A 3.5 kg camera quadcopter stands on four legs, each made of two flat plates 10.2 mm apart that lean 62 degrees from the ground; this part fills the gap at the tip, takes the ground contact and closes the leg's outer edge up to the arm, whose underside is 62 mm above the ground. The plates are 10.6 mm wide and joined by a 6 mm round spacer, 10 mm long, whose axis is 9.5 mm above the ground; a 4.4 mm slot in each plate has its lower round end centred 10 mm further up the leg, and the plates' tips end about 4 mm above the ground. On a skewed landing one foot takes the whole 34 N, and more when it is a hard one, on grit or concrete, and 2,000 are needed a year.

The foot has to fill a 10.2 mm gap, stay put on a single round spacer and reach the ground before the plates do. Sintered PA12 suits it: 2,000 a year need no mould, and powder needs no supports under pegs on both faces.

The body is 10.2 mm thick against a 10 mm spacer, so the leg's screws squeeze it by 0.2 mm. A 6.4 mm hole passes the spacer. Since the foot could turn about that, a 4 mm peg stands 1 mm out of each face into the plates' slots.

The sole is 8.4 mm wide, with a flat about 3 mm long. With the flat down, the full 34 N gives 34/25 = 1.4 MPa. A skewed landing stands on the sole's outer edge instead, rounded to 1.5 mm: with 2,000 MPa for the nylon's stiffness, the peak there is √(34 × 2,000/(π × 8.4 × 1.5)) = 41 MPa. Sintered PA12 yields at 45 MPa or so in a plain pull, but under a rounded edge only when the peak reaches about 1.67 times that, 75 MPa, which takes 34 × (75/41)² = 114 N. A landing more than three times as hard, or grit, can therefore dent the edge. The leg still works with a dent, since the sole reaches 4 mm below the plates. Above the tip only a 2 mm web runs on along the outer edge. It stops 1.5 mm short of the arm, so that landing loads go through the leg plates and not through the web. The foot has 0.2 mm of play all round its spacer and as much on either side of the pegs, 10 mm further up the leg. A landing can therefore turn it by 0.4/10 = 0.04, which lifts the web's end, 23 mm inward of the spacer, by 0.04 × 23 = 0.9 mm. Sintering can add 0.3 mm to a part this long. Together that is 1.2 mm, which would close a gap of 1 mm and leaves 0.3 mm of this one.

CAD program (CadQuery, mm):

```python
"""Foot. Fills the leg's tip, and closes its outer edge up to the arm. Drawn lying: y is the height above the ground, x runs inward from the spacer's axis, and z = 0 is midway between the leg's plates."""

from math import cos, radians, sin
import cadquery as cq

BELLY = 62
PRINTED_BORE = 6.4
ARM_W = 10.2
LEG_ANGLE = 62
LEG_HALF = 5.3
LEG_TIP = 4.5
ANKLE = (0, 9.5)
LEG_SLOT, LEG_SLOT_W = (10, 53), 4.4
FOOT_TOP, FOOT_W, FOOT_WEB, FOOT_SOLE = 13, 8.4, 2, [(-7.5, 5.5, 1.5), (-5, 0, 1.5), (0, 0, 2)]


def outline(points, width):
    """A plate through points (x, y) or (x, y, corner radius), width thick and centred on z = 0."""
    plate = cq.Workplane("XY", origin=(0, 0, -width / 2)).polyline([p[:2] for p in points]).close().extrude(width)
    for x, y, *own in points:
        if own:
            plate = plate.edges(cq.selectors.NearestToPointSelector((x, y, 0))).fillet(own[0])
    return plate


def polar(r, angle, centre=(0, 0)):
    return centre[0] + r * cos(radians(angle)), centre[1] + r * sin(radians(angle))


def on_leg(along, across=0):
    return polar(across, LEG_ANGLE + 90, polar(along, LEG_ANGLE, ANKLE))


reach = lambda across: on_leg((BELLY - 1.5 - on_leg(0, across)[1]) / sin(radians(LEG_ANGLE)), across)  # the web stays clear of the arm when the foot turns in its play
shin = [on_leg(-LEG_TIP, LEG_HALF), on_leg(-LEG_TIP, -LEG_HALF), (*on_leg(FOOT_TOP, -LEG_HALF), 1), (*on_leg(FOOT_TOP, LEG_HALF - FOOT_WEB), 2), reach(LEG_HALF - FOOT_WEB), reach(LEG_HALF)]
sole = [on_leg(0, LEG_HALF)] + FOOT_SOLE + [on_leg(0, -LEG_HALF)]

# pegs in the plates' slots keep it from turning
pegs = (
    cq.Workplane("XY", origin=(0, 0, -(ARM_W + 2) / 2))
    .moveTo(*on_leg(LEG_SLOT[0]))
    .circle(LEG_SLOT_W / 2 - 0.2)
    .extrude(ARM_W + 2)
)
bore = cq.Workplane("XY", origin=(0, 0, -ARM_W)).moveTo(*ANKLE).circle(PRINTED_BORE / 2).extrude(2 * ARM_W)

result = outline(shin, ARM_W).union(outline(sole, FOOT_W)).union(pegs).cut(bore)
```
